Between a robot's chest cover and its turning arm you can see straight into the shoulder drive. Cover that gap with a fixed ring, one per shoulder, 120 a year.

Put the datum at the centre of the drive's output face, with z along the axis, outwards.
- The drive's body is 64 across and ends at z −1. Its flange is 84 across, with screw heads up to z −10.
- The arm's flange, 76 across, begins at z 0 and turns. Everything beyond it turns too.
- The chest cover ends in a round edge, 136 across, at z −24.
- The frame plate lies at z −35, with M3 threads 50 above and 50 below the axis.

There is no load but a hand leaning on it. Fingers must find no gap to slip into. The colour is black.

The ring must close the view while touching nothing that moves. It is a shallow dish, sintered in PA12 and painted black. Printing lets the mounting posts grow from the dish in one piece.

The outside is 136 mm, so it carries on the chest's round edge, with a 0.3 mm seam between them. The hole is 66 mm, 1 mm clear of the drive's body all round. The inner rim lies at z −1, tucked under the arm's flange with 1 mm between them, too little for a finger.

The rim of the dish is 2.5 mm thick. Near the hole it is 5 mm, because a hand would press there, farthest from the outer wall. Its underside stays at least 3 mm above the drive's screw heads.

Two 10 mm posts reach down to the frame plate and pass the drive's flange with 3 mm to spare. The screws sit on 3 mm floors at their feet, so only short M3 screws are needed.

CAD program (CadQuery, mm):

```python
"""Shoulder collar. About the pitch module's output."""

import cadquery as cq

BOTH = (1, -1)
WALL = 2.5  # shells
BOSS, SEAT = 10, 3  # a shell's screw boss, and its floor under the head
CLEAR = {2: 2.2, 3: 3.4, 4: 4.5, 5: 5.5, 6: 6.6, 8: 9}  # ISO 273

MODULE_SEAT = -35
PITCH_X = 158
COLLAR_X = 134
COLLAR_D = 136
COLLAR_BOLT = 50

low, r, mounts = COLLAR_X - PITCH_X + 0.3, COLLAR_D / 2, [(0, s * COLLAR_BOLT) for s in BOTH]

# The shell, a profile of (radius, z) revolved about z
collar = (
    cq.Workplane("XZ")
    .polyline([(r, low), (r, -8), (48, -4), (46, -1), (33, -1), (33, -6), (48, -6.5), (r - 5, -10), (r - WALL, -13), (r - WALL, low)])
    .close()
    .revolve(360, (0, 0, 0), (0, 1, 0))
    .edges(cq.selectors.NearestToPointSelector((0, 0, -8)))
    .fillet(6)
)

# The screw bosses
bosses = cq.Workplane("XY", origin=(0, 0, MODULE_SEAT)).pushPoints(mounts).circle(BOSS / 2).extrude(29.5)

# The hole and counterbore in each boss, open through the top of the shell
holes = cq.Workplane("XY", origin=(0, 0, MODULE_SEAT - 0.5)).pushPoints(mounts).circle(CLEAR[3] / 2).extrude(SEAT + 0.5)
counterbores = cq.Workplane("XY", origin=(0, 0, MODULE_SEAT + SEAT)).pushPoints(mounts).circle(3.2).extrude(50)

result = collar.union(bosses).cut(holes).cut(counterbores)
```
